The test circuit of a residual current device needs a soldering point on its neutral load strap. The strap is heavy copper, 2 mm thick, and already lies in plastic seats when a thin test lead (AWG 30) is soldered on. The iron's heat must not reach those seats.

Heights are from the middle of the hole by which the lead crosses to the other pole. That hole is 4 mm across and lies 17 mm in front of the strap's front face. The face is free from 4.3 mm below this height to 5.5 mm above it, where a case rib begins, and is at least 7 mm wide. The soldering point should be at the hole's height and well clear of the strap.

The lead carries 70 mA, and only while the test button is pressed. Nothing pulls on it. We use 100,000 of these a year.

What matters here is to conduct 70 mA well and heat badly. Nickel silver does that, and it welds and solders without plating. The tag is sheared from 0.3 mm strip, 2 mm wide, and bent once on a multi-slide.

A foot about 4 mm high lies against the strap, with some 3.5 mm of flat for a resistance weld. It fits below the case rib. From its lower end a tongue runs 7 mm forward at the height of the hole, so the lead goes straight on to it.

The tongue's length and thin section hold back the heat. With an iron 350 K hotter than the strap, it passes about 30 W/mK x 0.6 mm² / 7 mm x 350 K = 0.9 W. A copper tag of the same size would pass some 13 times as much. The current is no burden: 0.07 / 0.6 = 0.12 A/mm².

CAD program (OpenSCAD, mm):

```openscad
// Strap tag. X points forward, Y up and Z across the strap.
// The middle of the lead's hole is at LEAD_WAY, not at the origin; the strap's front face is at X = 21.

$fn = 96;

CLAMP_U = 19;
RCD_STRAP_T = 2;
LEAD_WAY = [38, -25.5];
TAG_T = 0.3;
TAG_W = 2;
STRAP_TAG_FOOT = 4;
STRAP_TAG_L = 7;

TAG_U = CLAMP_U + RCD_STRAP_T + TAG_T / 2;

function polar(radius, angle, about = [0, 0]) =
    about + radius * [cos(angle), sin(angle)];

function arc(radius, start, end, about) =
    let (steps = $fn / 4)
    [for (i = [0 : steps]) polar(radius, start + (end - start) * i / steps, about)];

// The section of an L-shaped strip of thickness t, with the inside radius r.
// The middle lines of its legs meet at corner.
module strip(corner, foot, length, t, r) {
    centre = corner + [1, 1] * (t / 2 + r);
    polygon(concat(
        arc(r + t, 180, 270, centre),
        [corner + [length, -t / 2], corner + [length, t / 2]],
        arc(r, 270, 180, centre),
        [corner + [t / 2, foot], corner + [-t / 2, foot]]
    ));
}

module bent_strap(corner, foot, length, t, width, r) {
    linear_extrude(height = width, center = true)
        strip(corner, foot, length, t, r);
}

bent_strap([TAG_U, LEAD_WAY[1]], STRAP_TAG_FOOT, STRAP_TAG_L, TAG_T, TAG_W, TAG_T);
```
